This piece is the bottom stop of a lifting carriage, one on each column. It sits on the front face of an 80 mm wide aluminium column that has two vertical slots, 20 mm each side of the middle, which take M8 nuts.

On top it carries a bought rubber buffer, 25 mm across, with an M6 stud 18 mm long. The buffer's axis must stand on the column's middle, 13.5 mm ahead of its face. A steel strap comes round the column from behind, 81 mm wide inside, and is held to the block's two ends by M5 screws, also 13.5 mm ahead of the face.

Worst case is a jack driving down at its peak of 1,133 N plus half the carriage's weight, 186 N: about 1,320 N on the buffer. Indoor use, in full view. Four a year.

At four a year this is a plain milled block of 6061, 81 × 45 × 27 mm, tumbled and painted. The strap fixes the 81 mm. The 27 mm depth puts the buffer's axis in the middle of the top face.

Two M8 screws go through to the column's slots, with heads sunk 8 mm. They hold the block by friction: at an assumed 10 kN each and a coefficient of 0.15 they resist 3,000 N against the 1,320 N landing.

The buffer's M6 thread is 20 mm deep for its 18 mm stud, so the buffer seats before the stud bottoms. Its hole passes between the two screws with more than 10 mm of metal each side. Each end has an M5 thread 10 mm deep for the strap.

The model, in CadQuery:

```python
"""Stop block. Its back is z = 0 and y points up."""

import cadquery as cq

PITCH = {3: 0.5, 4: 0.7, 5: 0.8, 6: 1, 8: 1.25}
CORE = {3: 2.5, 4: 3.3, 5: 4.2, 6: 5, 8: 6.8}  # tap drills
CLEAR = {3: 3.4, 4: 4.5, 5: 5.5, 6: 6.6, 8: 9}  # ISO 273 medium
COUNTERBORE = {6: 11, 8: 15}


class P80:
    slots = (-20, 20)


class LIFT_BUFFER:
    screw = 6
    stud = 18


class STOP:  # the yellow collars
    l = 81
    t = 27
    h = 45
    sink = 8
    thread = 10


def tapped(work, d, depth):
    """A blind thread, with its core hole three pitches deeper."""
    return work.cboreHole(CORE[d], d, depth, depth + 3 * PITCH[d])


block = (
    cq.Workplane("XY")
    .box(STOP.l, STOP.h, STOP.t, centered=(True, True, False))
    .faces(">Z")
    .workplane(origin=(0, 0, STOP.t))
    .pushPoints([(u, 0) for u in P80.slots])
    .cboreHole(CLEAR[8], COUNTERBORE[8], STOP.sink)
)
block = tapped(
    block.faces(">Y").workplane(centerOption="CenterOfMass"),
    LIFT_BUFFER.screw,
    LIFT_BUFFER.stud + 2,
)
for end in ("<X", ">X"):
    block = tapped(block.faces(end).workplane(centerOption="CenterOfMass"), 5, STOP.thread)

result = block
```
